- Keeps two ball bearings apart on a drive shaft in a robot's wrist.
- Datum: the inner face of the first bearing, z = 0. The second bearing's facing side is at z = 82 mm.
- Shaft: 30 mm diameter, running through both bearings.
- The bearings' inner rings reach from 30 to 38 mm diameter. Their outer rings stand still and must not be touched.
- Surrounding bore: at least 55 mm.
- Turns with the shaft at up to 2,430 rpm.
- Axial load from a bevel gear: about 390 N at peak.
- Greased, enclosed space.
- 1,500 a year.

Only the length matters closely here, so the spacer is steel tube faced square at both ends to 82 mm. Its outside diameter of 36 lies 1 mm inside the edge of the inner rings when centred. Pushed to one side by the play in its bore, it still lies 0.5 mm inside, clear of the standing outer rings. The 31 mm bore leaves 0.5 mm round the shaft, so it slides on without needing a fit.

That makes a 2.5 mm wall. After the small edge breaks, the end face is a ring from 32 to 35.4 mm, about 180 mm². The 390 N load presses on it with 2.2 MPa, so S235 is ample. Blackening is enough in grease.

The model, in CadQuery:

```python
"""Bearing spacer."""

import cadquery as cq

B6006 = (30, 55, 13)
NECK_BEARINGS = (-180, -85)
SPACER_D, SPACER_BORE, SPACER_L = 36, 31, NECK_BEARINGS[1] - NECK_BEARINGS[0] - B6006[2]

spacer = (
    cq.Workplane("XY")
    .circle(SPACER_D / 2)
    .circle(SPACER_BORE / 2)
    .extrude(SPACER_L)
    .edges("%CIRCLE")
    .edges(cq.selectors.RadiusNthSelector(-1))
    .chamfer(0.3)
    .edges("%CIRCLE")
    .edges(cq.selectors.RadiusNthSelector(0))
    .chamfer(0.5)
)

result = spacer
```
